- Ties a robot's carriage to its drive belt; the belt pulls with up to 120 N either way.
- Datum: the carriage's underside, the clamp's middle along the travel, and the belt's smooth back. Sizes in mm.
- Belt: 15 wide, on edge, 35 to 50 below the carriage. Its back layer is 1.25 thick, with teeth facing the rear.
- Carriage: two M4 x 16 screws from above, ±6 along the travel, 6 in front of the belt's back, reaching 9 below the underside.
- A toothed jaw closes on the belt from the rear, with two M3 x 12 screws ±6 along the travel, 30 below the carriage; they reach 8 past the jaw.
- It travels in a trough: front wall 18.5 in front of the belt's back, floor 55 below the carriage. At the motor end of the travel it passes over the head of a motor screw, which stands 4 high on that floor.
- Dry, indoors. 200 a year.

The belt runs 42.5 mm below the carriage, so this piece is a short, stiff arm. At 120 N its root sees 5,100 N mm. A block 24 mm long and 13.25 thick carries that with about 4 MPa, allowing for the screw holes. The upper screw load is some 255 N, little for an M4.

I mill it from 6061-T6 in two set-ups, tap it in a jig and anodise it. For 200 a year no tool is worth making.

The block hangs 50 mm down, level with the belt's lower edge and 5 clear of the trough's floor. Over the motor screw's head that leaves 1, so the block must not grow downward. Its rear face has a recess 1.25 deep, as thick as the belt's back, and 0.5 higher than the belt. The jaw therefore seats on metal above the belt, and its teeth take the pull.

The M4 threads are 10 deep for 9 mm of screw. The M3 holes go right through, which makes them easy to tap.

The part in OpenSCAD (millimetres):

```openscad
// X belt clamp. It is drawn at its height and depth in the machine: y to the rear, z up. x runs along the travel, from the middle of the arm that the carriage bears.
// The carriage's underside lies at z = 356, the clamp's middle at x = -8, and the belt's smooth back at y = 564.55.

$fn = 96;
eps = 0.01;

function both(half, middle = 0) = [middle - half, middle + half];

PITCH = 0.7;  // M4
BEAM_Y = [520, 630];
BEAM_Z = [295, 340];
BEAM_MIDDLE = (BEAM_Y[0] + BEAM_Y[1]) / 2;
GUIDE_TOP = 16;  // MGN15C
X_BELT_Z = [306, 321];
X_BELT = [9.2, 1.25];  // HTD 3M on 20 teeth: pulley radius, the belt's back
CARRIAGE_Z = BEAM_Z[1] + GUIDE_TOP;
X_STRAND = [BEAM_MIDDLE - X_BELT[0] - X_BELT[1], BEAM_MIDDLE - X_BELT[0]];
X_CLAMP_MIDDLE = -8;
X_CLAMP = [both(12, X_CLAMP_MIDDLE), [X_STRAND[0] - 12, X_STRAND[1]]];
SCREWS_X = both(6, X_CLAMP_MIDDLE);
X_CLAMP_SCREWS_Y = X_CLAMP[1][0] + 6;
X_JAW_SCREWS_Z = X_BELT_Z[1] + 5;

// A box between the limits x, y and z.
module block(x, y, z) {
    translate([x[0], y[0], z[0]])
        cube([x[1] - x[0], y[1] - y[0], z[1] - z[0]]);
}

// A blind tapped hole, down from the origin; the tap drill runs three pitches further.
module tap(size, depth, pitch) {
    translate([0, 0, -depth])
        cylinder(d = size, h = depth + eps);
    translate([0, 0, -depth - 3 * pitch])
        cylinder(d = size - pitch, h = depth + 3 * pitch);
}

module x_belt_clamp() {
    low = X_BELT_Z[0];
    top = X_BELT_Z[1];
    under = CARRIAGE_Z;
    difference() {
        block(X_CLAMP[0], X_CLAMP[1], [low, under]);
        block(X_CLAMP[0] + [-eps, eps], X_STRAND + [0, eps], [low - eps, top + 0.5]);
        for (x = SCREWS_X) {
            translate([x, X_CLAMP_SCREWS_Y, under])
                tap(4, 10, PITCH);
            translate([x, X_CLAMP[1][0] - eps, X_JAW_SCREWS_Z])
                rotate([-90, 0, 0])
                    cylinder(d = 3, h = X_CLAMP[1][1] - X_CLAMP[1][0] + 2 * eps);
        }
    }
}

x_belt_clamp();
```
